A wall lantern, often out in the rain, has an ornament at each corner of its roof and of its base, twelve in all, or 120,000 a year. Each sits on a flat, powder-coated brim with at least 12 mm of room round its centre. Ten are held by M3 screws whose ends stand 7.5 mm out of the brim. The other two go on M3 studs that stand 8.5 mm out, and these two hold the roof down: they are undone whenever the lamp is changed, and may see a pull of about 40 N.

All twelve can be one piece if the thread suits the longer stud, so it is tapped M3 for 9.5 mm. That also makes the finial a nut for the roof.

At 120,000 a year the piece is a zinc die casting. Zinc fills fine detail and is gentle on a thin core, and this core is only 2.4 mm across at its mouth and 17 mm deep. The core thins the heavy lower half and leads the tap drill. The die parts through the axis, with one slide for the core.

The foot is 10.4 mm across and seats flat on the brim. Above it a bud about 12 mm across carries eight reeds, shallow enough for two die halves to draw, which also give the fingers a grip. A slim tip brings the height to 29 mm. Tumbling takes off the flash before powder coating.

The model, in FreeCAD:

```python
"""Small finial."""

from math import cos, radians, sin
import FreeCAD as App
import Part
from FreeCAD import Vector

PITCH = {3: 0.5, 4: 0.7, 6: 1, 10: 1}  # M10 x 1 is the lamp-tube thread
SMALL_FINIAL = [(0, 0), (5.2, 0), (4.2, 3.8, 1), (4.2, 5.6, -0.3), (4, 9.2, 1.5), (3.6, 11), (2.2, 22), (2, 24.8, 0.9), (0, 29, 1.4)]
SMALL_BUD = [(3.2, 10), (5.7, 14.5), (4.6, 19), (2, 22.8)]
SMALL_CORE, SMALL_THREAD = [(0, 0), (1.2, 0), (0.9, 16.5), (0, 17)], 9.5


def polar(r, angle):
    return r * cos(radians(angle)), r * sin(radians(angle))


def contour(points, height=0):
    """A closed wire of straights and arcs."""
    edges = []
    for p, q in zip(points, points[1:] + points[:1]):
        start, end = Vector(p[0], p[1], height), Vector(q[0], q[1], height)
        if len(q) > 2:
            chord = end - start
            outward = Vector(chord.y, -chord.x, 0).normalize()
            middle = (start + end) * 0.5 + outward * q[2]
            edges.append(Part.Arc(start, middle, end).toShape())
        else:
            edges.append(Part.LineSegment(start, end).toShape())
    return Part.Wire(edges)


def turned(outline):
    solid = Part.Face(contour(outline)).revolve(Vector(0, 0, 0), Vector(0, 1, 0), 360)
    return solid.rotated(Vector(0, 0, 0), Vector(1, 0, 0), 90)


def drilled_depth(d, thread):
    return thread + 1.6 * PITCH[d]


def tapped(d, thread):
    """A tapped hole, upward from z = 0."""
    core, depth = (d - PITCH[d]) / 2, drilled_depth(d, thread)
    return turned([(0, 0), (d / 2, 0), (d / 2, thread), (core, thread), (core, depth), (0, depth + 0.6 * core)])


def reeded(r, height, angles, rise):
    """A round section with a reed from each angle to the next."""
    return contour([(*polar(r, a), rise * r) for a in angles], height)


angles = [22.5 + a for a in range(0, 360, 45)]  # eight shallow reeds, which two die halves can draw
bud = Part.makeLoft([reeded(r, height, angles, 0.15) for r, height in SMALL_BUD], True, False, False, 8)

result = (
    turned(SMALL_FINIAL)
    .fuse(bud)
    .cut(turned(SMALL_CORE))
    .cut(tapped(3, SMALL_THREAD))
)
Part.show(result)
```
